This is the lower of two plates, 22 mm apart, that hold a 3.7 kg survey drone together; 3,000 a year are needed, and low cost counts for more than the last few grams. 2.5 mm screws pass through it, measured in mm from its centre with x sideways and y aft: arm hinges at (±23, ±39.8); fixed-arm clamps at (±33, ±11) and (±85, ±11), the outer four also holding the two leg units, which have further screws at (±50, ±11); arm clips at (±33.5, ±81.1), (±26.6, ±85.1), (±73, ±28.3) and (±73, ±20.3); and rod hangers at (±21.7, ±62) and (±38.3, ±62), while an aerial's tie needs holes at (±6.5, 83). In a 3 g landing each leg pushes up with 54 N at x = ±104, on a leg unit whose flat top runs out to x = ±98.5.

The plate ties every hub part to one pattern, so I make it a single flat piece with 42 holes of 2.7 mm, all routed in one clamping. Phenolic laminate 2 mm thick is cheap. It is also strong enough here: a 3 g landing tips the leg unit about the plate's edge and pulls its inner screws with 54 × 14.3 / 40 = 19 N, shared by two.

The outline, 180 × 193 mm, reaches just past the outermost screws and is cut back between them. Four side windows, two end windows and a 32 mm centre hole take out weight where no screw lands. All corners of the outline and windows have a 1.5 mm radius, which a router cutter can follow and which spares the laminate sharp notches.

The part in build123d (millimetres):

```python
"""Bottom plate."""

import math
from build123d import *

LAMINATE = 2
CORNER_R = 1.5  # routed corners
M25_CLEAR = 2.7
TIE_T = 0.8
SPLAY = 16.5
LEG_OFFSET = 4.5
TANG_END = 20
SOCKET_FLOOR = 3
STRUT_TOP = TANG_END + SOCKET_FLOOR
STRUT_L = 150
TEE_SEAT = 7
LEG_L = STRUT_TOP + STRUT_L + TEE_SEAT
FOOT_D = 18
PIVOT_Z = FOOT_D / 2 + LEG_L * math.cos(math.radians(SPLAY)) + LEG_OFFSET * math.sin(math.radians(SPLAY))
CASE_TOP = 16.5
RETRACT_BOLT_X = 50
GAP = 22  # between the plates
PLATE_Z = PIVOT_Z + CASE_TOP
ARM_Z = PLATE_Z + LAMINATE + GAP / 2
PLATE_QUARTER = [(90, 24), (86, 26), (66, 58), (68.5, 66), (65, 72), (22, 97), (14, 90)]
SIDE_WINDOW = [(63, 20), (67, 29), (62, 32), (55, 45), (53, 52), (44, 52), (36, 37), (39, 31)]
END_WINDOW = [(8, 54), (15, 68), (13, 73), (7, 71)]
PLATE_EYE = 16  # lightening hole, radius
CLAMP_XS = (33, 85)
CLAMP_BOLT = 11
ARM_ANGLES = [0, 60, 120, 180, 240, 300]
FOLDS = {2: -60, 3: 60, 5: -60, 6: 60}  # arm number: its swing toward the side arm
HINGE_R = 46
CLIP_R = 87
STOW_X = 73
CLIP_SCREWS = (11.5, 19.5)
RAIL_X = 30
HANGER_BOLT = 8.3
HUB_HANGER_Y, TRAY_HANGER_Y = 62, 46
MAIN_WIRE, MAIN_TIE_Y = 6, -82
TIE_SPAN = 2 * MAIN_WIRE + 0.2
WHIP_Y = 83


def about_y(half):
    """A closed outline from its half to the right of the y axis."""
    return half + [(-x, y) for x, y in half[::-1]]


def all_round(quarter):
    return about_y([(x, -y) for x, y in quarter[::-1]] + quarter)


def four(x, y):
    return [(x, y), (-x, y), (-x, -y), (x, -y)]


def plan(places):
    return [(p.position.X, p.position.Y) for p in places]


def outline(points, radius=0):
    """A face through the points, with rounded corners."""
    turning = sum(a[0] * b[1] - b[0] * a[1] for a, b in zip(points, points[1:] + points[:1]))
    with BuildSketch(mode=Mode.PRIVATE) as face:
        Polygon(*(points if turning > 0 else points[::-1]), align=None)
        if radius:
            fillet(face.vertices(), radius)
    return face.sketch


def hub_windows():
    sides = [[(sx * x, sy * y) for x, y in SIDE_WINDOW] for sx, sy in four(1, 1)]
    return sides + [[(x, sy * y) for x, y in about_y(END_WINDOW)] for sy in (1, -1)]


ARMS = [Pos(0, 0, ARM_Z) * Rot(0, 0, a) for a in ARM_ANGLES]
HINGES = [ARMS[n - 1] * Pos(HINGE_R, 0, 0) for n in FOLDS]
HINGE_Y = HINGES[0].position.Y
CLIPS = [ARMS[n - 1] * Pos(CLIP_R, 0, 0) * Rot(0, 0, 180 * (swing > 0)) for n, swing in FOLDS.items()]
CLIPS += [Pos(x, y, ARM_Z) * Rot(0, 0, 180 * (y > 0)) for x, y in four(STOW_X, HINGE_Y)]
CLIP_HOLES = plan([p * Pos(0, y, 0) for p in CLIPS for y in CLIP_SCREWS])
INNER_CLAMP_HOLES, OUTER_CLAMP_HOLES = (four(x, CLAMP_BOLT) for x in CLAMP_XS)
RETRACT_HOLES = four(RETRACT_BOLT_X, CLAMP_BOLT)
HUB_HANGER_HOLES, TRAY_HANGER_HOLES = (four(RAIL_X - HANGER_BOLT, y) + four(RAIL_X + HANGER_BOLT, y) for y in (HUB_HANGER_Y, TRAY_HANGER_Y))
MAIN_TIE_HOLES, WHIP_TIE_HOLES = ([(s * (TIE_SPAN + TIE_T) / 2, y) for s in (1, -1)] for y in (MAIN_TIE_Y, WHIP_Y))

with BuildPart() as plate:
    with BuildSketch():
        add(outline(all_round(PLATE_QUARTER), CORNER_R))
        for window in hub_windows():
            add(outline(window, CORNER_R), mode=Mode.SUBTRACT)
        Circle(PLATE_EYE, mode=Mode.SUBTRACT)
        with Locations(*CLIP_HOLES, *INNER_CLAMP_HOLES, *OUTER_CLAMP_HOLES, *RETRACT_HOLES, *HUB_HANGER_HOLES, *WHIP_TIE_HOLES, *plan(HINGES)):
            Circle(M25_CLEAR / 2, mode=Mode.SUBTRACT)
    extrude(amount=LAMINATE)

result = plate.part
```
